- Last gear and output shaft of a small servo that turns endlessly both ways, at up to 81 rpm.
- Datum: underside of the lower bearing, z up along the shaft.
- Lower bearing 6 x 10 x 3, z 0 to 3. Its inner ring stands on a fixed post that reaches z 2.8; this part holds the outer ring.
- Upper bearing, bore 6, z 8.4 to 11.4, fixed in the case. The case ends at z 12.8.
- Driving pinion: 11 teeth, module 0.6, 20°, shift +0.2, backlash taken off it; axis 11.1 away, z 0.3 to 5.2. Above it, on the same axis, turns a wheel 15.1 across.
- Horns: 25-tooth spline, 5.9 outside, 5.4 at the root, at least 4 mm free; 3 mm thread-forming screw.
- Worst load: 0.39 N m at stall, with 39 N sideways at the horn, on the rated arm of 10 mm.
- Light grease, indoors.
- Needed: 200,000 a year.

Moulding wheel, shaft and spline together leaves no joint to slip at 0.39 N m. Acetal runs well against the greased pinion. At the spline's root, with the screw hole through it, the shear is 390/29.3 = 13 MPa. The 39 N, taken at the spline's tip 5.8 mm above its foot, adds 39 x 5.8/14.6 = 15 MPa of bending. Together that is 28 MPa, and acetal yields at 45 MPa when 60 °C warm.

- The centres give 2 x 11.1/0.6 - 11 = 26 teeth, shifted by -0.2. The face is 4.9 mm.
- The lower bearing is pressed into a 9.96 mm seat inside the wheel, which saves its height. About 1.9 mm remains under the tooth roots. A 0.2 mm relief keeps the inner ring free.
- The hub is 6.7 mm across, to pass the 15.1 mm wheel by 0.2 mm. It ends 0.2 mm below the upper bearing as end play.
- The journal is 5.97 mm, so the bearing slides on. The spline's foot, at 5.95 mm, passes through the same ring.
- The screw's pilot is 7.5 mm deep, and a core from below evens out the walls.

The model, in CadQuery:

```python
"""Output gear, built up from the underside of its lower bearing.

OUTPUT_Z, UPPER_BEARING_Z and SPLINE_TOP are heights from a level 0.3 mm above that.
"""

import math
import cadquery as cq

DRAFT = 0.5  # degrees a side; the core from below has twice this
SKIN = 1.2  # left between the screw's pilot and the core from below
LEAD_IN = 0.3
EDGE_R = 0.2
PRESS, SLIP = 0.04, 0.03  # on the diameter: tight, and free
MESH_4 = (0.6, 11, 26, 0.2, 0.09)  # module, pinion teeth, wheel teeth, profile shift of the pinion, backlash
PRESSURE_ANGLE = 20
ROOT_ROUND = 0.4  # height of the full round between two teeth, in modules
OUTPUT_Z, OUTPUT_FACE = -0.3, 4.9
BEARING_BORE, BEARING_D, BEARING_W = 6, 10, 3  # MR106ZZ
UPPER_BEARING_Z, SHAFT_END_PLAY = 8.1, 0.2
RELIEF_D, RELIEF_DEPTH = 8.4, 0.2  # clears the inner ring
HUB_D, HUB_CORE = 6.7, 3.2
SPLINE_TEETH, SPLINE_D, SPLINE_ROOT, SPLINE_TOP = 25, 5.9, 5.4, 16.9  # 25T servo spline
SPLINE_DRAFT = 0.025  # the spline is this much a side fuller at its foot than at half height
HORN_HOLE, HORN_DEPTH = 2.5, 7.5  # pilot for the horn's 3 mm thread-forming screw


def narrowing(length, angle=DRAFT):
    """What a drafted side loses over a length."""
    return length * math.tan(math.radians(angle))


def drafted_cone(d, z, amount):
    """A round that starts at z and narrows as it runs up, or down if the amount is negative."""
    height = abs(amount)
    way = cq.Vector(0, 0, math.copysign(1, amount))
    return cq.Solid.makeCone(d / 2, d / 2 - narrowing(height), height, cq.Vector(0, 0, z), way)


def drafted_polygon(points, z, height):
    """A prism on a counterclockwise polygon that narrows upward, with sharp corners."""
    inset = narrowing(height)
    foot = [cq.Vector(x, y, z) for x, y in points]
    head = []
    for i, p in enumerate(foot):
        a = (p - foot[i - 1]).normalized()
        b = (foot[(i + 1) % len(foot)] - p).normalized()
        miter = inset / (1 + a.dot(b))
        head.append(p + cq.Vector(-(a.y + b.y) * miter, (a.x + b.x) * miter, height))
    outlines = [foot, head]
    outlines += [[foot[i - 1], foot[i], head[i], head[i - 1]] for i in range(len(foot))]
    faces = [cq.Face.makeFromWires(cq.Wire.makePolygon(outline, close=True)) for outline in outlines]
    return cq.Workplane(obj=cq.Solid.makeSolid(cq.Shell.makeShell(faces)))


def polar(r, angle):
    return r * math.cos(angle), r * math.sin(angle)


def tip_radius(module, teeth, shift):
    """Pinions that are shifted outward are topped, to keep a land on the tooth."""
    return module * (teeth / 2 + 1 + shift - 0.4 * max(shift, 0))


def teeth_outline(module, teeth, shift, first):
    """Involute teeth with round roots; the first tooth points along the angle first."""
    alpha = math.radians(PRESSURE_ANGLE)
    base = module * teeth / 2 * math.cos(alpha)
    root, tip = module * (teeth / 2 - 1.25 + shift), tip_radius(module, teeth, shift)
    foot = root + ROOT_ROUND * module
    start = max(base, foot)

    def half(r):
        roll = math.acos(min(base / r, 1))
        return (math.pi / 2 + 2 * shift * math.tan(alpha)) / teeth + math.tan(alpha) - alpha - math.tan(roll) + roll

    radii = [start + (tip - start) * (k / 4) ** 1.5 for k in range(5)]
    pitch = 2 * math.pi / teeth
    outline = cq.Workplane("XY").moveTo(*polar(foot, math.radians(first) - half(foot)))
    for k in range(teeth):
        a = math.radians(first) + k * pitch
        if start > foot:
            outline = outline.lineTo(*polar(start, a - half(start)))
        outline = (
            outline.spline([polar(r, a - half(r)) for r in radii[1:]], includeCurrent=True)
            .threePointArc(polar(tip, a), polar(tip, a + half(tip)))
            .spline([polar(r, a + half(r)) for r in radii[-2::-1]], includeCurrent=True)
        )
        if start > foot:
            outline = outline.lineTo(*polar(foot, a + half(foot)))
        outline = outline.threePointArc(polar(root, a + pitch / 2), polar(foot, a + pitch - half(foot)))
    return outline.close()


def wheel(mesh, toward):
    """A gap points toward the pinion."""
    module, _, teeth, shift, _ = mesh
    return teeth_outline(module, teeth, -shift, toward + 180 / teeth)


shoulder, journal, top = (z - OUTPUT_Z for z in (UPPER_BEARING_Z - SHAFT_END_PLAY, UPPER_BEARING_Z + BEARING_W, SPLINE_TOP))

# 25T spline, bevelled at its end
step = 2 * math.pi / SPLINE_TEETH
tooth = ((SPLINE_ROOT, -0.42), (SPLINE_D, -0.12), (SPLINE_D, 0.12), (SPLINE_ROOT, 0.42))
spline_points = [polar(d / 2 + SPLINE_DRAFT, (k + part) * step) for k in range(SPLINE_TEETH) for d, part in tooth]
bevel = (
    cq.Workplane("XZ")
    .polyline([(SPLINE_D / 2 - 0.45, top), (SPLINE_D / 2 + 0.45, top - 0.9), (SPLINE_D / 2 + 0.45, top)])
    .close()
    .revolve(360, (0, 0), (0, 1))
)
spline = drafted_polygon(spline_points, journal, top - journal).cut(bevel)

# Wheel, hub and journal
gear = (
    wheel(MESH_4, 0)
    .extrude(OUTPUT_FACE)
    .union(cq.Workplane(obj=drafted_cone(HUB_D, OUTPUT_FACE, shoulder - OUTPUT_FACE)))
    .edges(
        cq.selectors.BoxSelector(
            (-HUB_D / 2 - 0.5, -HUB_D / 2 - 0.5, OUTPUT_FACE - 0.1),
            (HUB_D / 2 + 0.5, HUB_D / 2 + 0.5, OUTPUT_FACE + 0.1),
            boundingbox=True,
        )
    )
    .fillet(EDGE_R)
)
gear = gear.union(
    cq.Workplane("XY", origin=(0, 0, shoulder)).circle((BEARING_BORE - SLIP) / 2).extrude(journal - shoulder)
).union(spline)

# Seat of the lower bearing, its relief and the core
seat_r = (BEARING_D - PRESS) / 2
relief_top = BEARING_W + RELIEF_DEPTH
core_top = top - HORN_DEPTH - SKIN
gear = gear.cut(
    cq.Workplane("XZ")
    .polyline(
        [
            (0, 0),
            (seat_r + LEAD_IN, 0),
            (seat_r, LEAD_IN),
            (seat_r, BEARING_W),
            (RELIEF_D / 2, BEARING_W),
            (RELIEF_D / 2, relief_top),
            (HUB_CORE / 2 - narrowing(relief_top, 2 * DRAFT), relief_top),
            (HUB_CORE / 2 - narrowing(core_top, 2 * DRAFT), core_top),
            (0, core_top),
        ]
    )
    .close()
    .revolve(360, (0, 0), (0, 1))
)

# Hole for the horn's screw
mouth = cq.Solid.makeCone(HORN_HOLE / 2 + 0.4, HORN_HOLE / 2, 0.4, cq.Vector(0, 0, top), cq.Vector(0, 0, -1))
gear = gear.cut(cq.Workplane(obj=drafted_cone(HORN_HOLE + 0.1, top, -HORN_DEPTH))).cut(cq.Workplane(obj=mouth))

result = gear
```
